- Supports the lines that feed a moving carriage, from the end of an energy chain back to the drive units.
- Datum: front end of a 40 mm square arm, on the centre of its top face. The arm runs 2,084 mm rearward.
- The energy chain, 34 mm wide, ends at the front, with its centre 579 mm to one side of the arm.
- A thin upright rib under that side reaches from 20 to 400 mm out.
- Five lines of 5 to 12 mm lie side by side, 51 mm wide in all. The last leaves 1,937 mm behind the front.
- The chain's end weighs and tugs with up to 50 N.
- Indoor air, gentle starts and stops; 20 a year.

Two straight runs at right angles make an L: one along the arm, and one out to the chain. Both are 80 mm wide, which along the arm leaves about 14 mm on each side of the lines for ties. The side leg reaches 604 mm, so the whole chain end rests on it. The inner corner has a 40 mm radius, so no sharp corner meets the lines where they turn.

The chain sits 179 mm beyond the rib. In 4 mm steel, 50 N there gives 50 x 179 / 213 = 42 MPa and about 1 mm of sag, so the plate can stay flat without folded edges.

That makes it a single laser-cut piece of S235, with no bending. Two 5.5 mm holes in the same cut take M5 screws, heads up and nuts below, for the chain's end bracket. Without them the chain's end only rests on the tray, and nothing holds it against its tug of up to 50 N. The holes lie 15 mm behind the front edge and 14 mm apart, about the chain's centre line 579 mm out, so both screws fit within the chain's width. A bracket with other holes is drilled to match. The tray is welded to arm and rib, then painted with them. The long leg is 2,194 mm and runs past the arm's end.

The part in FreeCAD (millimetres):

```python
"""Cable tray."""

import math

import FreeCAD as App
import Part
from FreeCAD import Vector

TRUCK_X = 2685
CROSS_W = 100
ARM_Y = 1400
ARM_FRONT = 690
ARM_TIP_Y = 2004
UCP208_HIGH = 49.2
REAR_X = TRUCK_X + UCP208_HIGH - CROSS_W / 2
TAIL_X = REAR_X + CROSS_W / 2


def make_cable_tray():
    """Two M5 screws hold the energy chain's end bracket on its side leg."""
    long, tip = TAIL_X + 150 - ARM_FRONT, ARM_TIP_Y - ARM_Y
    chain_y = tip - 25  # the chain's centre line
    t, radius = 4, 40

    inner = Vector(80 + radius, 40 + radius, 0)  # centre of the inner corner's arc
    start, end = Vector(inner.x, 40, 0), Vector(80, inner.y, 0)
    middle = inner - Vector(1, 1, 0) * (radius / math.sqrt(2))
    sides = Part.makePolygon([
        end,
        Vector(80, tip, 0),
        Vector(0, tip, 0),
        Vector(0, -40, 0),
        Vector(long, -40, 0),
        Vector(long, 40, 0),
        start,
    ])
    corner = Part.Arc(start, middle, end).toShape()
    plate = Part.Face(Part.Wire(sides.Edges + [corner])).extrude(Vector(0, 0, t))

    holes = [Part.makeCylinder(5.5 / 2, t, Vector(15, chain_y + y, 0)) for y in (-7, 7)]
    return plate.cut(holes)


result = make_cable_tray()
Part.show(result)
```
